In a servo motor, the rear ball bearing fixes the shaft lengthwise, and an encoder next to it relies on that. This part holds the bearing's outer ring in its seat.

Take the bearing's front face as the datum. The bearing is 35 mm outside; its outer ring is flat down to about 30 mm, and inside that lie the seal and a turning inner ring of 21.4 mm. The shield round the seat ends 0.2 mm behind the datum, and bearings may come 0.12 mm narrow. Four M3 threads in the shield lie 90° apart on a 43 mm circle.

The shaft can be pulled forward with 167 N, and no play is allowed. Ahead of the datum 2.3 mm are free out to 60 mm diameter, and 6 mm within 50 mm. The frame reaches about 100 °C. We need 20,000 a year.

Bearing widths vary, so a rigid clamp would sometimes leave play. I use a flat ring of spring steel, 1.5 mm thick, which the screws pull down past the bearing's proud face. It dishes by up to 0.2 mm, and still by 0.08 mm on the narrowest bearing, so the grip never falls to nothing. Ordinary mild strip could take a set there.

The 30 mm bore covers the outer ring by 2.5 mm all round and stays well clear of the turning inner ring. The outside is 52 mm, which leaves 2.8 mm of metal beyond each 3.4 mm screw hole. The screws stand 4 mm outside the bearing's edge, and over that short lever they dish the ring.

The part is flat, with round holes only, so it is pierced and blanked from hard strip in one die, tumbled to take off the burrs, and blackened against rust.

The model, in CadQuery:

```python
"""Bearing plate."""

import cadquery as cq

CLEAR = {2: 2.4, 2.2: 2.4, 2.5: 2.9, 3: 3.4, 4: 4.5}  # clearance holes by screw size
PLATE_CIRCLE, PLATE_ANGLE = 43, 78
PLATE_OD, PLATE_ID, PLATE_T = 52, 30, 1.5

result = (
    cq.Workplane("XY")
    .circle(PLATE_OD / 2)
    .circle(PLATE_ID / 2)
    .extrude(PLATE_T)
    .polarArray(PLATE_CIRCLE / 2, PLATE_ANGLE, 360, 4)
    .circle(CLEAR[3] / 2)
    .cutThruAll()
)
```
